Design the block that joins three barrels of a press cylinder. Datum: main axis, lower face z = 0, y rearward.

- Below, on the axis: barrel, 63 bore, 73 outside, oil to 112 bar.
- Above, on the axis: barrel, 80 x 86, air to 7 bar. Above, at y = 82: oil reservoir, 63 x 69, same pressure, held by an M10 rod on its axis.
- Four 11.1 mm tie rods on a 75 mm square clamp the stack with 70 kN.
- A 20 mm plunger slides on the axis; at rest its tip is at z = 18. A 20 x 28 x 5 seal below it traps the oil. An M36 x 1.5 retainer holds that seal from below; an M36 x 1.5 gland with a 33.96 pilot guides the plunger from above.

Reservoir oil must reach the lower barrel past the raised plunger, moving its piston at about 150 mm/s. G1/4 lines: return air left, gauge front, bleed right, drain rear, level tube right at y = 82. 300 a year.

One block with drilled ways replaces pipes between three barrels. 112 bar acts on the lower face, the seal's seat and the ways to gauge and bleed; 6061-T6 bears that and mills quickly from bar.

The body is 94 x 94 x 30, with a tail 74 wide out to y = 118 under the reservoir. Each barrel sits on a spigot 10 high with an O-ring.

Up the axis come the retainer's thread, the seal's seat, a 20.2 land, a 24 mm oil gallery round the plunger's tip, and the gland's pilot and thread. Each face's bores are cut in one set-up.

Oil drops from the reservoir into an 11.8 drilling from the rear, which the drain plug closes. A 5 mm choke leads on to the gallery. At 150 mm/s the oil in it runs at 3,117 x 150 / 19.6 = 24 m/s, to be tested. The level tube has its own drilling, where the oil stands still.

The model, in FreeCAD:

```python
"""Middle block. z = 0 is the face that the working barrel bears on."""

import FreeCAD as App
import Part
from FreeCAD import Vector


class Thread:
    def __init__(self, d, pitch, core):  # major diameter, pitch, tap drill
        self.d, self.pitch, self.core = d, pitch, core


M10 = Thread(10, 1.5, 8.5)
M36 = Thread(36, 1.5, 34.5)
G14 = Thread(13.157, 1.337, 11.8)
PORT_DEPTH = 12.5
PORT_RUN_OUT = 1.6  # pitches of drilled hole under a blind thread
LOCATING = 0.04  # comes off a spigot
FINE_EDGE = 0.5
EDGE = 1
HEAD_W, HEAD_CORNER = 94, 3
BLOCK_T = 30
WORK_BORE = 63
BOOST_BORE = 80
TANK_BORE = 63
TANK_Y = 82
TAIL_W, TAIL_END, TAIL_ROOT = 74, 118, 6.5  # the middle block's tail under the reservoir
TIE_PITCH = 75
TIES = [(sx * TIE_PITCH / 2, sy * TIE_PITCH / 2) for sy in (-1, 1) for sx in (-1, 1)]
TIE_HOLE = 12
AIR_DRILL, CROSSING = 8, 2  # a drilling goes this far past the axis of the one that it meets
SPIGOT_H, SPIGOT_LEAD = 10, 1
CORD_GROOVE_W = 4
CORD_GROOVE_DEEP = 2.5
THIN_GROOVE_W = 2.65
THIN_GROOVE_DEEP = 1.6
PLUNGER_CUP_D = 28
PLUNGER_CUP_GROOVE = 6
BACKUP_T = 1.5
LAND_D, GALLERY_D = 20.2, 24
RETAINER_Z, GALLERY_Z, GALLERY_TOP = 3, 14, 22  # heights in the middle block
OIL_WAY_Z, OIL_DROP_D, OIL_DROP_Y = 17.5, 11, 63
OIL_CHOKE_D, OIL_CHOKE_Y = 5, 28  # holds the ram to about 150 mm/s down and 120 up
SENSE_D, SENSE_CROSS_D, SENSE_R = 4, 3, 24  # drillings to the gauge and the bleed plug
RETURN_AIR_X = -31
RETAINER_TAPPED = 10.5
GLAND_TAPPED = 13.5
GLAND_PILOT_D, GLAND_PILOT = 34, 2.2  # centres the plunger on the high-pressure seal
LEVEL_DRILL = 6
LEVEL_IN = 16.5
UP = Vector(0, 0, 1)
DOWN = Vector(0, 0, -1)
LEFT = Vector(-1, 0, 0)
RIGHT = Vector(1, 0, 0)
FRONT = Vector(0, -1, 0)


def uprights(shape, x, y):
    """The edges along Z at (+-x, +-y)."""
    return [e for e in shape.Edges
            if abs(abs(e.CenterOfMass.x) - x) < 0.01 and abs(abs(e.CenterOfMass.y) - y) < 0.01]


def bore(d, z0, z1, x=0, y=0):
    return Part.makeCylinder(d / 2, z1 - z0, Vector(x, y, z0))


def lead_in(d, z, way, width):
    """Opens the mouth of a bore that starts at z and runs along way."""
    return Part.makeCone(d / 2 + width, d / 2, width, Vector(0, 0, z), way)


def groove(inner, outer, z, width, y=0):
    return bore(outer, z, z + width, 0, y).cut(bore(inner, z, z + width, 0, y))


def drill(at, way, d, depth):
    """A hole that ends in the point of a 118 degree drill."""
    hole = Part.makeCylinder(d / 2, depth, at, way)
    return hole.fuse(Part.makeCone(d / 2, 0, 0.3 * d, at + way * depth, way))


def tap(at, way, thread, depth, run_out):
    """A blind tapped hole, drilled run_out pitches deeper than its thread."""
    hole = drill(at, way, thread.core, depth + run_out * thread.pitch)
    return hole.fuse(Part.makeCylinder(thread.d / 2, depth, at, way))


def port(at, way):
    """ISO 228 G1/4 port."""
    return tap(at, way, G14, PORT_DEPTH, PORT_RUN_OUT)


def spigot(barrel_bore, z, way, y=0):
    """Centres a barrel, and carries the O-ring that seals it."""
    r, end = (barrel_bore - LOCATING) / 2, z + way * SPIGOT_H
    body = Part.makeCylinder(r, SPIGOT_H - SPIGOT_LEAD, Vector(0, y, z), UP * way)
    lead = Part.makeCone(r, r - SPIGOT_LEAD, SPIGOT_LEAD, Vector(0, y, end - way * SPIGOT_LEAD), UP * way)
    return body.fuse(lead).cut(
        groove(barrel_bore - 2 * CORD_GROOVE_DEEP, barrel_bore + 1, (z + end - CORD_GROOVE_W) / 2, CORD_GROOVE_W, y))


def head_blank(thickness):
    """The square of the cylinder's heads, with the holes of the tie rods."""
    blank = Part.makeBox(HEAD_W, HEAD_W, thickness, Vector(-HEAD_W / 2, -HEAD_W / 2, 0))
    blank = blank.makeChamfer(HEAD_CORNER, uprights(blank, HEAD_W / 2, HEAD_W / 2))
    for x, y in TIES:
        blank = blank.cut(bore(TIE_HOLE, 0, thickness, x, y))
    return blank


top, middle = BLOCK_T + SPIGOT_H, BLOCK_T / 2
tail = Part.makeBox(TAIL_W, TAIL_END - HEAD_W / 2, BLOCK_T, Vector(-TAIL_W / 2, HEAD_W / 2, 0))
block = head_blank(BLOCK_T).fuse(tail).removeSplitter()
block = block.makeChamfer(EDGE, uprights(block, TAIL_W / 2, TAIL_END))
block = block.makeFillet(TAIL_ROOT, uprights(block, TAIL_W / 2, HEAD_W / 2))
block = block.fuse(spigot(WORK_BORE, 0, -1))
block = block.fuse(spigot(BOOST_BORE, BLOCK_T, 1))
block = block.fuse(spigot(TANK_BORE, BLOCK_T, 1, TANK_Y))
block = block.removeSplitter()

holes = [
    # On the axis, from below: retainer, high-pressure seal, land, oil gallery, plunger gland and its O-ring
    bore(M36.d, -SPIGOT_H, RETAINER_TAPPED - SPIGOT_H),
    bore(M36.core, -SPIGOT_H, RETAINER_Z),
    bore(PLUNGER_CUP_D, RETAINER_Z, RETAINER_Z + PLUNGER_CUP_GROOVE + BACKUP_T),
    lead_in(PLUNGER_CUP_D, RETAINER_Z, UP, FINE_EDGE),
    bore(LAND_D, 0, GALLERY_Z),
    bore(GALLERY_D, GALLERY_Z, GALLERY_TOP),
    bore(GLAND_PILOT_D, GALLERY_TOP, top),
    bore(M36.core, GALLERY_TOP + GLAND_PILOT, top),
    bore(M36.d, top - GLAND_TAPPED, top),
    bore(M36.d + 2 * THIN_GROOVE_W, top - THIN_GROOVE_DEEP, top),
    # Oil from the reservoir through the choke to the gallery; the drain plug closes the drilling
    port(Vector(0, TAIL_END, OIL_WAY_Z), FRONT),
    drill(Vector(0, TAIL_END, OIL_WAY_Z), FRONT, G14.core, TAIL_END - OIL_CHOKE_Y),
    drill(Vector(0, OIL_CHOKE_Y, OIL_WAY_Z), FRONT, OIL_CHOKE_D, OIL_CHOKE_Y - GALLERY_D / 4),
    drill(Vector(0, OIL_DROP_Y, top), DOWN, OIL_DROP_D, top - OIL_WAY_Z),
    bore(M10.d, OIL_WAY_Z, top, 0, TANK_Y),
    # The sight tube has a drilling of its own, where the oil stands still
    port(Vector(TAIL_W / 2, TANK_Y, middle), LEFT),
    drill(Vector(TAIL_W / 2 - LEVEL_IN, TANK_Y, top), DOWN, LEVEL_DRILL, top - middle + CROSSING),
    # Air under the booster piston
    port(Vector(-HEAD_W / 2, 0, middle), RIGHT),
    drill(Vector(RETURN_AIR_X, 0, top), DOWN, AIR_DRILL, top - middle + CROSSING),
]
# Working pressure to the gauge in front, and to the bleed plug on the right
for side in (FRONT, RIGHT):
    mouth = side * (HEAD_W / 2) + Vector(0, 0, middle)
    inward = side * -1
    holes += [
        port(mouth, inward),
        drill(mouth, inward, SENSE_CROSS_D, HEAD_W / 2 - SENSE_R),
        drill(side * SENSE_R - Vector(0, 0, SPIGOT_H), UP, SENSE_D, SPIGOT_H + middle + CROSSING),
    ]
for hole in holes:
    block = block.cut(hole)

result = block.removeSplitter()
Part.show(result)
```
